A ball screw turns in a pair of sealed bearings, 32 mm outside. This part holds their outer rings down, keeps grease and wear dust out of them, and is the landing face for the cylinder's end stop.

Take the upper bearing's top face as z = 0. The bearing block's 32 mm bore ends at z = 5, in a flat face with four M4 threads, 10 deep, on a 42 mm circle. Above that the barrel leaves a 55 mm bore up to z = 12. An 18 mm ground collar turns on the axis up to z = 8, with a 16 mm screw beyond it. A standard 18 x 26 x 4 shaft seal is available.

The end stop is a soft ring, 44 mm outside and 24 inside, that lands with up to 10 kN and needs a flat surface. Only the outer rings may be touched. We build 300 a year.

Two jobs set the shape: clamp the rings, and pass 10 kN into them. I turn it from 6061 bar, from both ends, as a flange with a short nose.

The nose is 31.9 mm across and 5.4 mm long, and presses on the outer ring only. Its mouth opens to 27 mm to clear the inner ring. The contact ring is about 178 mm², so the end stop causes 56 MPa there. The flange stands 0.4 mm off the block, which makes sure that the screws clamp the bearings and not the block's face.

The flange is 54.4 mm across and 4.6 mm thick. Its four M4 screws are countersunk, so the soft ring lands on a flat face. The shaft seal is pressed into a 26 mm seat from below and runs on the 18 mm collar. The 19 mm bore above it leaves the collar 0.5 mm all round.

The part in FreeCAD (millimetres):

```python
"""Retainer. Here z = 0 is the block's flat face, 5 above the upper bearing's top face."""

from math import cos, radians, sin
import FreeCAD as App
import Part
from FreeCAD import Vector

CLEAR = {3: 3.4, 4: 4.5, 5: 5.5, 6: 6.6}
COUNTERSINK = {3: 6.8, 4: 9}
EDGE = 0.5  # lead-in chamfer
SLIP = 0.04  # play of a spigot
HOUSING_H = 45
PLATE_T = 12
BLOCK_H = 16
SPIGOT_L = 7
Z_HOUSING = 15
Z_PLATE = Z_HOUSING + HOUSING_H
Z_BLOCK = Z_PLATE + PLATE_T
Z_BARREL = Z_BLOCK + BLOCK_H
BEARING_OD = 32
BEARING_W = 10
SHOULDER_D = 27
SEAT_SINK = 2
Z_BEARING = Z_BLOCK - SEAT_SINK
Z_SHOULDER = Z_BEARING + 2 * BEARING_W
Z_RETAINER = Z_BARREL + SPIGOT_L
RETAINER_D, RETAINER_T, RETAINER_PCD, RETAINER_BORE = 54.4, 5, 42, 19
RETAINER_GAP = 0.4  # under its flange, so that the screws clamp the outer rings
RETAINER_SCREWS = [(RETAINER_PCD / 2 * cos(radians(a)), RETAINER_PCD / 2 * sin(radians(a))) for a in (0, 90, 180, 270)]
SEAL_OD = 26
SEAL_W = 4


def turned(profile):
    """A half section of (radius, z) corners, revolved about Z."""
    points = [Vector(r, 0, z) for r, z in profile]
    section = Part.Face(Part.makePolygon(points + points[:1]))
    return section.revolve(Vector(0, 0, 0), Vector(0, 0, 1), 360)


RETAINER_NOSE = Z_RETAINER - Z_SHOULDER


def retainer_outside():
    nose, r = (BEARING_OD - 2 * SLIP) / 2, RETAINER_D / 2
    return [(nose - EDGE, -RETAINER_NOSE), (nose, EDGE - RETAINER_NOSE), (nose, RETAINER_GAP), (r - EDGE, RETAINER_GAP), (r, RETAINER_GAP + EDGE),
            (r, RETAINER_T - EDGE), (r - EDGE, RETAINER_T)]


def retainer_inside():
    """The bore, the dust seal's seat under it, and the lead-in that clears the bearing's inner ring."""
    bore, seal, relief = RETAINER_BORE / 2, SEAL_OD / 2, SHOULDER_D / 2
    return [(bore + EDGE, RETAINER_T), (bore, RETAINER_T - EDGE), (bore, 0), (seal, 0), (seal, -SEAL_W), (relief, -RETAINER_NOSE)]


retainer = turned(retainer_outside() + retainer_inside())
down = Vector(0, 0, -1)
for x, y in RETAINER_SCREWS:
    top = Vector(x, y, RETAINER_T)
    retainer = retainer.cut(Part.makeCylinder(CLEAR[4] / 2, RETAINER_T, top, down))
    # 90 degree countersink: as deep as its radius
    retainer = retainer.cut(Part.makeCone(COUNTERSINK[4] / 2, 0, COUNTERSINK[4] / 2, top, down))

result = retainer
Part.show(result)
```
